Plugs, an air inlet and an earth stud sit on a steel plate at the rear of a robot's base. The gasket keeps wash water from getting in behind that plate.

- Plate: 210 × 190 mm, corners of 10 mm radius, flat.
- Opposite face: raw painted iron casting, sloping, with a window of 160 × 150 mm and 12 mm corner radii. Both are centred on the plate.
- Four M6 screws at ±93 and ±83 mm from the centre. A spacer ring round each, 10 mm outside, holds plate and casting 4 mm apart.
- The window must stay free for plugs and cables.
- The plate comes off for service, and the gasket should come with it.
- 100 a year.

One side of the joint is a raw casting, so the seal must follow bumps that a thin flat gasket would bridge. I take closed-cell EPDM foam, which soaks up no water, 6 mm thick. The spacers stop it at 4 mm, so it is squeezed by a third whatever the fitter's arm.

The outline follows the plate and the opening follows the window. That leaves a band 25 mm wide at two sides and 20 mm at the others. Four 10 mm holes take the spacers. They lie in the corners, with 7 mm of foam still outside them.

It is cut flat from self-adhesive sheet by laser, as a hundred a year don't pay for a punching die. The adhesive side goes on the plate, so the gasket comes away with it.

The model, in CadQuery:

```python
"""Connector gasket."""

import cadquery as cq

GASKET_T = 6
GASKET_SPACER = (6.4, 10)

PANEL_SIZE = (210, 190)
PANEL_WINDOW = (160, 150)
PANEL_SCREWS = (186, 166)

outline = cq.Workplane("XY").rect(*PANEL_SIZE).extrude(GASKET_T).edges("|Z").fillet(10)
window = cq.Workplane("XY").rect(*PANEL_WINDOW).extrude(GASKET_T).edges("|Z").fillet(12)
screws = (
    cq.Workplane("XY")
    .rect(*PANEL_SCREWS, forConstruction=True)
    .vertices()
    .circle(GASKET_SPACER[1] / 2)
    .extrude(GASKET_T)
)

result = outline.cut(window).cut(screws)
```
